Needed: 1,600 spacers a year, to hold the two hub plates of a folding drone propeller apart at the shaft.

- The plates are flat and also rest on two steel sleeves, each 19.2 mm long, at the blade pivots. The spacer must match that length.
- Four M5 screws on a 31 mm circle run through plates and spacer into the motor shaft. They pass on 36 N·m and 590 N of lift.
- A 16 mm pilot on the shaft reaches 4 mm into the space.
- The blade pivots lie 50 mm from the shaft's axis. Each blade root is 42 mm wide with a round end, and must turn at least 100° either way for parking. It needs a firm stop somewhere beyond that.
- It works outdoors in spray, at up to 2,300 rpm.

Length is what matters here: a short spacer would bend the plates when the screws are tightened, and a long one would leave the blade sleeves loose. Turning lets both ends be faced parallel, at 19.2 mm. 6061-T6 is light, machines well and takes anodising.

The outside also stops the blades. At 48 mm across, it clears the round roots by 50 − 21 − 24 = 5 mm. A folding blade's straight flank meets it at 180° − arcsin(45/50) = 116°, well past the 100° asked for. That size leaves 5.7 mm of metal outside the screw holes.

The bore is 16.5 mm, so the pilot centres the plate below it and not the spacer. The four screw holes are 5.5 mm and are drilled in a jig. Small chamfers keep the outer edges free of burrs. The bore and the screw holes are drawn with sharp edges, so these must be deburred after drilling, or a burr would hold a plate off its seat.

The model, in build123d:

```python
"""Hub spacer."""

import math
from build123d import *

CLEAR = {3: 3.4, 4: 4.5, 5: 5.5, 6: 6.6, 8: 9.0}
SPACER_T = 1.5
PILOT_D = 16
HUB_PCD = 31
HUB_SCREWS = [(HUB_PCD / 2 * math.cos(math.radians(a)), HUB_PCD / 2 * math.sin(math.radians(a))) for a in (45, 135, 225, 315)]
HUB_SPACER_D = 48
BLADE_ROOT_T = 14
BLADE_SPRING_FITTED = 1.2
PRESSURE_T = 1
BLADE_SEAT = BLADE_SPRING_FITTED + PRESSURE_T + SPACER_T
HUB_GAP = BLADE_SEAT + BLADE_ROOT_T + SPACER_T


def rod(start, way, d, length):
    return Solid.make_cylinder(d / 2, length, Plane(Vector(start), z_dir=Vector(way)))


def drill(face, spots, d, depth):
    """Holes into a face of the piece in hand."""
    add([rod(face.from_local_coords((x, y, 0)), -face.z_dir, d, depth) for x, y in spots], mode=Mode.SUBTRACT)


def top(z):
    return Plane.XY.offset(z)


def spun(profile):
    """A turned body from its half section (radius, z)."""
    with BuildPart() as body:
        with BuildSketch(Plane.XZ):
            Polygon(*profile, align=None)
        revolve(axis=Axis.Z)
    return body.part


def bush_profile(bore, d, length, edge=0.5):
    return [(d / 2 - edge, 0), (d / 2, edge), (d / 2, length - edge), (d / 2 - edge, length), (bore / 2, length), (bore / 2, 0)]


HUB_SPACER = bush_profile(PILOT_D + 0.5, HUB_SPACER_D, HUB_GAP)

with BuildPart() as spacer:
    add(spun(HUB_SPACER))
    drill(top(HUB_GAP), HUB_SCREWS, CLEAR[5], HUB_GAP)

result = spacer.part
```
